- Job: lies under the heads of a robot elbow's screws, which clamp a cast aluminium (A356) forearm to a steel reducer.
- Datum: the elbow's axis. The screws are M12, on a 222 mm circle, in four groups of five. In each group they stand at 0, ±10.5 and ±21° from a centreline. One piece serves one group.
- Each screw is tightened to 60 kN; its head is 18 mm across.
- Inward, a motor flange 180 mm square sits on the axis, its flats facing the groups.
- Outward, the machined face ends at 243 mm diameter, and a wall stands at 252.
- The joint passes 12 kNm at peak, reversing.
- 80 pieces a year.

Bare heads would crush the casting. An 18 mm head round a 13.5 mm hole bears on 111 mm², and 60 kN on that is 540 MPa, far above what A356 stands.

The screws are only 20 mm apart, so separate washers have no room to grow. One plate under all five uses the metal between them. It fills the space there is: its straight inner edge lies 92 mm from the axis, 2 mm clear of the motor, and its outer edge is an arc of 243 mm diameter. It is 104 mm long. Less the holes, it bears on about 1,950 mm², and 300 kN on that is 154 MPa.

At 8 mm thick, the pressure spreads at 45° from an 18 mm head to 34 mm, more than the plate's width. 42CrMo4 takes the heads without denting. The outline is laser cut, and the five holes are drilled in a jig.

The part in CadQuery (millimetres):

```python
"""Clamp segment."""

import math
import cadquery as cq

CLEAR = {3: 3.4, 4: 4.5, 5: 5.5, 6: 6.6, 8: 9, 10: 11, 12: 13.5, 16: 17.5, 20: 22, 24: 25}


def polar(r, angle, centre=(0, 0)):
    return centre[0] + r * math.cos(math.radians(angle)), centre[1] + r * math.sin(math.radians(angle))


def clusters(pcd, offsets, start=0):
    """Four like groups of holes on a pitch circle."""
    return [polar(pcd / 2, start + 90 * k + a) for k in range(4) for a in offsets]


BIG_FLANGE = 180
ELBOW_OUT_HOLES = clusters(222, (-21, -10.5, 0, 10.5, 21))
ELBOW_OUT_M = 12
SEGMENT_T = 8

x0, x1 = BIG_FLANGE / 2 + 2, 130
block = cq.Workplane("XY").box(x1 - x0, 104, SEGMENT_T, centered=(False, True, False)).translate((x0, 0, 0))

segment = (
    cq.Workplane("XY")
    .circle(243 / 2)
    .extrude(SEGMENT_T)
    .intersect(block)
)

holes = (
    cq.Workplane("XY")
    .pushPoints(ELBOW_OUT_HOLES[:5])
    .circle(CLEAR[ELBOW_OUT_M] / 2)
    .extrude(SEGMENT_T)
)

result = segment.cut(holes)
```
